Needed: 20 a year of the upper rear cover for a furnace cabinet. It keeps hands out and lets warm air escape.

Positions are from the lower corner at the cabinet's left side as seen from the front; x across, z up.
- Field to close: 1,140 x 650 mm, edge to edge with the covers around it.
- It lies on two upright posts, x = 2 to 62 and x = 1,110 to 1,170. They have M6 threads at x = 32 and x = 1,125, each at z = 35 and z = 615.
- A fixed 20 mm vent pipe passes through at x = 590, z = 438. It ends 35 mm behind the cover, where the site's vent line joins it.
- A fixed dial gauge, 63 mm across, looks out at x = 957.5, z = 438.
- At least 100 cm² of free opening, as high as possible; a 12 mm test finger must not enter.
- Removed only with a tool, straight backward, by one person.

Between the posts the cover spans more than a metre with nothing behind its top and bottom edges. Flat 2 mm sheet would flap there, so both edges are folded 20 mm inward. The folds are 980 mm long and stop short of the posts, so that the sheet lies flat on them.

DC01 sheet, laser-cut and bent, suits a painted indoor cover, and the laser cuts every opening in the same setting. Twenty upright slots, 6 x 100 mm, give 118 cm² and keep the finger out. They lie between z = 490 and 590, above the pipe and the gauge, where the warm air collects.

The pipe gets a 26 mm hole and the gauge a 67 mm one. That is 3 and 2 mm of play all round, so the cover draws off over both, once the site's vent line is off the pipe. The line goes back on before the furnace runs. Four 6.6 mm holes take the M6 screws. The sheet weighs about 12 kg.

One person lifts it off by two bow handles. Without them there would be nothing to hold: it lies flush with the covers around it and the slots keep fingers out. A hole wide enough for a hand would let the test finger in. Four 5.5 mm holes, at x = 270 and 870, each at z = 290 and 410, take the handles' M5 screws, 120 mm apart. They are put in from inside, before the cover goes on.

A sheet of the whole 1,140 x 650 mm would leave no room for paint and for cutting and bending tolerance. So it stands back 1 mm at each edge, and measures 1,138 x 648 mm.

The model, in build123d:

```python
"""Rear cover, with its outer face on z = 0.

x is the brief's x, y is the brief's z, and z points into the cabinet.
The heights among the constants count from the floor; the lower edge of the field to close is at 1120.
"""

from math import radians, tan
from build123d import *

WIDTH = 1550
SHEET, BEND_R, RELIEF = 2, 2, 2
SEAM_Z = 1120
BAND_Z = 1770
COLUMN_X = 1140                                 # the field's right edge
EDGE_GAP = 1                                    # the sheet stands back so far all round, for paint and tolerance
SIDE_LIP = 20
UPPER_SCREW_Z = (1155, 1735)
VENT_SLOT, VENT_PITCH, VENT_COUNT, VENT_Z = (6, 100), 40, 20, (660, 1660)
RAIL = 80
POST = 60
POST_X = (SHEET + POST / 2, WIDTH - SHEET - POST / 2)
REAR_SCREW_X = (POST_X[0], COLUMN_X - POST / 4, COLUMN_X + POST / 4, POST_X[1])
AXIS_X, AXIS_Z = 590, 1120
PORT_R = (330, 400)
GAUGE_PORT = (50, 495)
SAFETY_OUTLET = (42, 38)
VENT_PIPE_Z = AXIS_Z + PORT_R[1] + SAFETY_OUTLET[1]
DIAL_X, DIAL_Z = AXIS_X + (VENT_PIPE_Z - AXIS_Z) / tan(radians(GAUGE_PORT[0])), VENT_PIPE_Z  # the vessel's gauge looks out through the rear cover
DIAL = (63, 28)
HOSE_HOLE = 26
HANDLE_X, HANDLE_Z = (270, 870), (1410, 1530)   # the screws of two bow handles, by which the cover is lifted off
CLEAR = {4: 4.5, 5: 5.5, 6: 6.6, 8: 9, 10: 11, 12: 13.5, 16: 17.5}
Y = Vector(0, 1, 0)
Z = Vector(0, 0, 1)
CUT = Mode.SUBTRACT
STANDING = (Align.CENTER, Align.CENTER, Align.MIN)


def block(x, y, z, mode=Mode.ADD):
    """A box; each size is (from, to), or a width about 0."""
    spans = [sorted(s) if isinstance(s, tuple) else (-s / 2, s / 2) for s in (x, y, z)]
    with Locations(tuple((a + b) / 2 for a, b in spans)):
        Box(*(b - a for a, b in spans), mode=mode)


def holes(d, places, along, depth):
    with Locations(*(Plane(origin=p, z_dir=along) for p in places)):
        Cylinder(d / 2, depth, align=STANDING, mode=CUT)


def outline(corners):
    """A closed polygon; a third number rounds that corner."""
    with BuildSketch(mode=Mode.PRIVATE) as sketch:
        Polygon(*(c[:2] for c in corners), align=None)
        for c in corners:
            if len(c) > 2:
                fillet(sketch.vertices().sort_by_distance((c[0], c[1], 0))[0], c[2])
    return sketch.sketch


def prism(sketch, plane, start, end, mode=Mode.ADD):
    """The sketch, laid on the plane and extruded between two heights over it."""
    extrude(plane.offset(start) * sketch, end - start, dir=plane.z_dir, mode=mode)


def folded(line, thick=SHEET, radius=BEND_R):
    """The section of bent sheet that lies to the left of a line of corners."""
    points = [Vector(*p) for p in line]
    ways = [(b - a).normalized() for a, b in zip(points, points[1:])]
    near, far = [], []
    for point, before, after in zip(points, ways[:1] + ways, ways + ways[-1:]):
        other = point + Z.cross(before + after) * (thick / (1 + before.dot(after)))
        turn = before.cross(after).Z
        radii = [(), ()] if abs(turn) < 1e-6 else [(radius + thick,), (radius,)][::1 if turn > 0 else -1]
        near.append((point.X, point.Y, *radii[0]))
        far.append((other.X, other.Y, *radii[1]))
    return outline(near + far[::-1])


def lip(middle, length, out, inward, depth, thick=SHEET, relief=RELIEF):
    """Folds part of a panel's edge inward, with a relief at each end; middle lies on the outer corner."""
    plane = Plane(origin=middle, x_dir=out, z_dir=out.cross(inward))
    back = thick + BEND_R + thick / 2
    prism(outline([(-back, 0), (0, 0), (0, thick), (-back, thick)]), plane, -length / 2 - relief, length / 2 + relief, CUT)
    prism(folded([(-back, 0), (0, 0), (0, depth)], thick), plane, -length / 2, length / 2)


def rear_sheet(left, right, foot, top, columns, heights):
    """A rear cover with its lips between the posts, and its screw holes; x as in the cabinet."""
    low, high = EDGE_GAP, top - foot - EDGE_GAP
    block((left + EDGE_GAP, right - EDGE_GAP), (low, high), (0, SHEET))
    for y, out in ((low, -Y), (high, Y)):
        lip(((left + right) / 2, y, 0), right - left - 2 * RAIL, out, Z, SIDE_LIP)
    holes(CLEAR[6], [(x, z - foot, 0) for x in columns for z in heights], Z, SHEET)


def vent_slots(height):
    with BuildSketch(mode=Mode.PRIVATE) as slots:
        with Locations((COLUMN_X / 2, height)), GridLocations(VENT_PITCH, 0, VENT_COUNT, 1):
            SlotOverall(VENT_SLOT[1], VENT_SLOT[0], rotation=90)
    prism(slots.sketch, Plane.XY, 0, SHEET, CUT)


with BuildPart() as part:
    rear_sheet(0, COLUMN_X, SEAM_Z, BAND_Z, REAR_SCREW_X[:2], UPPER_SCREW_Z)
    vent_slots(VENT_Z[1] - SEAM_Z)
    holes(HOSE_HOLE, [(AXIS_X, VENT_PIPE_Z - SEAM_Z, 0)], Z, SHEET)
    holes(DIAL[0] + 4, [(DIAL_X, DIAL_Z - SEAM_Z, 0)], Z, SHEET)
    holes(CLEAR[5], [(x, z - SEAM_Z, 0) for x in HANDLE_X for z in HANDLE_Z], Z, SHEET)

result = part.part
```
